Inside a robot joint, a motor sits right behind a strain wave gear. This part joins the two and carries the front rotor bearing.

- Datum: the outer face of the gear's fixed ring, on the joint axis; z runs toward the motor.
- Fixed ring: 69.98 mm across, 7.5 mm wide. Twelve M3 cap screws on 62 mm, from 15° every 30°, clamp it through this part; a 3 mm dowel stands at 0° on the same circle.
- The gear's flexible cup, 50.4 mm across, turns flush with the datum and must not be touched. A 22.5 mm sleeve passes through to z = 1.5.
- Bearing 20 × 32 × 7 mm, from z = 1.5, loaded lengthwise in both directions.
- Motor cup: 69 mm bore, seat at z = 2, four M2.5 screws on 74.5 mm at 45°. At z = 5.3 its bore steps in to 60 mm.
- Motor windings begin at z = 5.5, outside 45 mm diameter.
- Motor reaction: 107 N m / (100 × 0.7) = 1.5 N m.
- The housing's bore is 82 mm.
- 900 a year.

Concentricity matters most, because gear, bearing and motor must share one axis. A turned part can have all its seats cut true to each other, and the 1.5 N m of load is small, so I turn it from 6061.

A skirt of 70 mm bore slips over the fixed ring and centres on it. On the other side a register 68.96 mm across and 3 mm high centres the motor cup. The web between them is 5 mm thick.

The M3 heads sit 3.1 mm deep. They have to disappear, since the motor cup's step lies only 0.3 mm above the web, and the windings 0.5 mm. The dowel passes through a 3.1 mm hole and keeps the holes in line.

The web is relieved by 0.5 mm inside 53 mm diameter, clear of the turning cup. The bearing is bonded into a 32 mm seat against a thin lip, so it takes thrust both ways without a retaining ring. The skirt is 80 mm outside and gives the M2.5 screws 9 mm of thread.

The model, in FreeCAD:

```python
"""Large end shield.

The functions count z from the joint's seam, where its housing meets the neighbouring link; the brief's datum is at z = 47.5 there.
The result stands as in the cart's first joint: axis at x = 36, y = 50, datum at z = 323.5, z toward the motor, turned by -96 degrees about z.
"""

import math

import FreeCAD as App
import Part
from FreeCAD import Vector

CLEAR = 3.4  # for M3


def polar(radius, angle):
    return (radius * math.cos(math.radians(angle)), radius * math.sin(math.radians(angle)))


def circle_of(pcd, count, start=0):
    return [polar(pcd / 2, start + k * 360 / count) for k in range(count)]


def place(z, angle):
    return App.Placement(Vector(0, 0, z), App.Rotation(Vector(0, 0, 1), angle))


def from_top(z, spots, d, depth):
    return [Part.makeCylinder(d / 2, depth, Vector(x, y, z - depth)) for x, y in spots]


def broken(profile):
    """Corners of a turned profile that is given as (diameter, z) or (diameter, z, chamfer)."""
    points, out = [Vector(p[0] / 2, 0, p[1]) for p in profile], []
    for k, p in enumerate(profile):
        here = points[k]
        near = (points[k - 1], points[(k + 1) % len(points)])
        out += [here + (n - here).normalize() * p[2] for n in near] if len(p) > 2 else [here]
    return out


def section(profile):
    """The half section of a turned piece, to be revolved about Z."""
    points = broken(profile)
    return Part.Face(Part.makePolygon(points + points[:1]))


WALL = 4
Z_HUB = 19
SLIP = 0.04
RING_PLAY = 0.025
REGISTER = 3
SPLINE_DOWEL = (3, 16)

d = 90  # housing
rise = 65  # seam to the branch's axis
gear = 20  # strain wave size
cup = (32, 4, 24, 21)  # flexspline: boss diameter, boss height, bolt circle, free length
spline = (70, 7.5, 62, 12)  # circular spline: outside, width, bolt circle, screws
ball = (20, 32, 7)  # rotor bearings: bore, outside, width
motor = (60, 43, 33, 16, 4.5)  # stator outside, stator bore, rotor bore, stack, end winding

bore = d - 2 * WALL
teeth_d = gear * 2.54
cup_d = motor[0] + 5
cup_pcd = max(cup_d + 5.5, spline[0] + 4.5)
register_d = cup_pcd - 5.5
shield_d = bore - 2
z_spline = Z_HUB + cup[3]
z_gear = z_spline + spline[1]
z_front = z_gear + 1.5
z_flange = z_gear + 2
z_register = z_flange + REGISTER


def spline_spots():
    return circle_of(spline[2], spline[3], 180 / spline[3])


def spline_dowel_spots():
    """One dowel clocks gear case, circular spline and end shield, so that their holes stay in line while the teeth mesh."""
    return [(spline[2] / 2, 0)]


def shield_profile():
    """The motor's front shield: its skirt centres it on the circular spline, and its register the stator cup; the front bearing is bonded in against its lip and takes the cam's thrust both ways."""
    seat, skirt, pilot, top = ball[1] + RING_PLAY, z_spline + 0.5, register_d - SLIP, z_front + ball[2]
    return [(spline[0], skirt, 0.4), (shield_d, skirt, 0.4), (shield_d, z_flange, 0.3), (pilot, z_flange), (pilot, z_register, 0.3), (seat + 6, z_register), (seat + 6, top), (seat, top, 0.3),
            (seat, z_front), (seat - 3, z_front), (seat - 3, z_gear + 0.5), (round(teeth_d + 2), z_gear + 0.5), (round(teeth_d + 2), z_gear), (spline[0], z_gear)]


def cup_spots():
    return circle_of(cup_pcd, 4, 45)


def shield_holes():
    web, skirt = z_register - z_gear, z_flange - z_spline - 0.5
    return (from_top(z_register, spline_spots(), CLEAR, web)
            + from_top(z_register, spline_spots(), 5.8, 3.1)
            + from_top(z_flange, cup_spots(), 2.5, skirt)
            + from_top(z_register, spline_dowel_spots(), SPLINE_DOWEL[0] + 0.1, web))


def make_end_shield():
    piece = section(shield_profile()).revolve(Vector(0, 0, 0), Vector(0, 0, 1), 360)
    return piece.cut(shield_holes())


SHOULDER_H = 140
POSE = 4
FOOT_H = SHOULDER_H - rise
PLATE_Z = (20, 45)
DISC_T = 6
FOOT_TURN = -45  # of the arm's foot on the base plate under it
DECK_Z = 150
BASE = App.Placement(Vector(36, 50, DECK_Z), App.Rotation(Vector(0, 0, 1), -55))
SOLE = BASE * place(PLATE_Z[1] + DISC_T, FOOT_TURN)
J1 = SOLE * place(FOOT_H, POSE)

result = make_end_shield().transformed(J1.toMatrix())
Part.show(result)
```
